This terminal carries 1,250 A, and 25 kA in a fault, from a breaker pole's flexible link out to the busbar. It is cast into the pole's epoxy. Take the vertical pole axis and the terminal's own horizontal axis as datums. A 73 mm face plate lies against its outer end, 94 from the pole axis. Through that plate come a central M18 busbar screw, reaching up to 28 deep, and two M6 screws on a 57 circle at 45 and 225 degrees. The link, 60 wide, bolts up from below against a level 10 under the terminal axis, with two M8 screws 13 either side and 39.5 from the pole axis. Keep the inner end at least 25 from the pole axis, clear of the link's moving leg. The busbar may pull with 500 N. We use 4,500 a year.

Current and heat call for solid ETP copper. A head wider than the bar would waste much of a turned billet, and 4,500 a year pays for a forging die. The blank is a 50 mm round bar with a 72 mm head, 17 mm thick, which backs nearly the whole face plate and holds the two M6 threads, 12 deep. The inner end slopes 7 degrees both ways from a ridge, so that it leaves the die.

The head's face and a flat 10 mm below the axis are milled, as both carry current across a joint. The flat runs from 63 mm off the pole axis to the inner end. Its two M8 threads are 16 deep. The smallest section is there: 1,470 mm² less 2 x 8 x 16 leaves about 1,210 mm², or 1.0 A/mm².

The M18 thread is 32 deep, so the screw can't bottom even without a busbar under it. Silver plating keeps the joints from oxidising.

The model, in CadQuery:

```python
"""Lower terminal."""

from math import cos, radians, sin, tan
import cadquery as cq


def polar(centre, radius, angle):
    return (centre[0] + radius * cos(radians(angle)), centre[1] + radius * sin(radians(angle)))


O = (0, 0)
M6 = 6
M8 = 8
M18 = 18
BLEND = 3
FACE_Y = -106
FACE_T = 12
FACE_CIRCLE = 57
FACE_SCREWS = [polar(O, FACE_CIRCLE / 2, a) for a in (45, 225)]
BUSBAR_DEPTH = 32
TERMINAL_Y = FACE_Y + FACE_T
TERMINAL_R = 25
LOWER_FLAT = 10
LOWER_END = -32
FLAT_START = -63
HEAD_R = 36
HEAD_T = 17
FOIL_SCREWS = [(-13, -39.5), (13, -39.5)]


def terminal_blank(end, z):
    """A forged copper bar along y, with a head for the face plate and a flat at the given height; its inner end is drafted both ways."""
    draft, ramp = 7, 4
    rim, ridge = TERMINAL_R + 1, end + TERMINAL_R * tan(radians(draft))
    length = ridge + 1 - TERMINAL_Y
    head_top = TERMINAL_Y + HEAD_T

    bar = (
        cq.Workplane("XY", origin=(0, TERMINAL_Y, 0))
        .polyline([(0, 0), (HEAD_R, 0), (HEAD_R, HEAD_T), (TERMINAL_R, HEAD_T + ramp), (TERMINAL_R, length), (0, length)])
        .close()
        .revolve(360, (0, 0), (0, 1))
        .edges(cq.selectors.BoxSelector((-1, head_top - 1, -1), (1, head_top + ramp + 1, 1)))
        .fillet(BLEND)
    )

    end_cut = (
        cq.Workplane("YZ")
        .polyline([(end, -rim), (ridge, 0), (end, rim), (ridge + 2, rim), (ridge + 2, -rim)])
        .close()
        .extrude(rim, both=True)
        .edges(cq.selectors.NearestToPointSelector((0, ridge, 0)))
        .fillet(30)
    )
    bar = (
        bar.cut(end_cut)
        .edges()
        .filter(lambda e: e.Center().y > end and e.geomType() != "LINE")
        .fillet(BLEND)
    )

    flat_cut = (
        cq.Workplane("YZ")
        .polyline([(FLAT_START - ramp, -rim), (FLAT_START, z), (ridge + 1, z), (ridge + 1, -rim)])
        .close()
        .extrude(TERMINAL_R, both=True)
        .edges(cq.selectors.NearestToPointSelector((0, FLAT_START, z)))
        .fillet(ramp)
    )
    return bar.cut(flat_cut)


face = cq.Workplane("XZ", origin=(0, TERMINAL_Y, 0))
busbar_thread = face.circle(M18 / 2).extrude(-BUSBAR_DEPTH)
face_threads = face.pushPoints(FACE_SCREWS).circle(M6 / 2).extrude(-2 * M6)
foil_threads = (
    cq.Workplane("XY", origin=(0, 0, -LOWER_FLAT))
    .pushPoints(FOIL_SCREWS)
    .circle(M8 / 2)
    .extrude(2 * M8)
)

result = (
    terminal_blank(LOWER_END, -LOWER_FLAT)
    .cut(busbar_thread)
    .cut(face_threads)
    .cut(foil_threads)
)
```
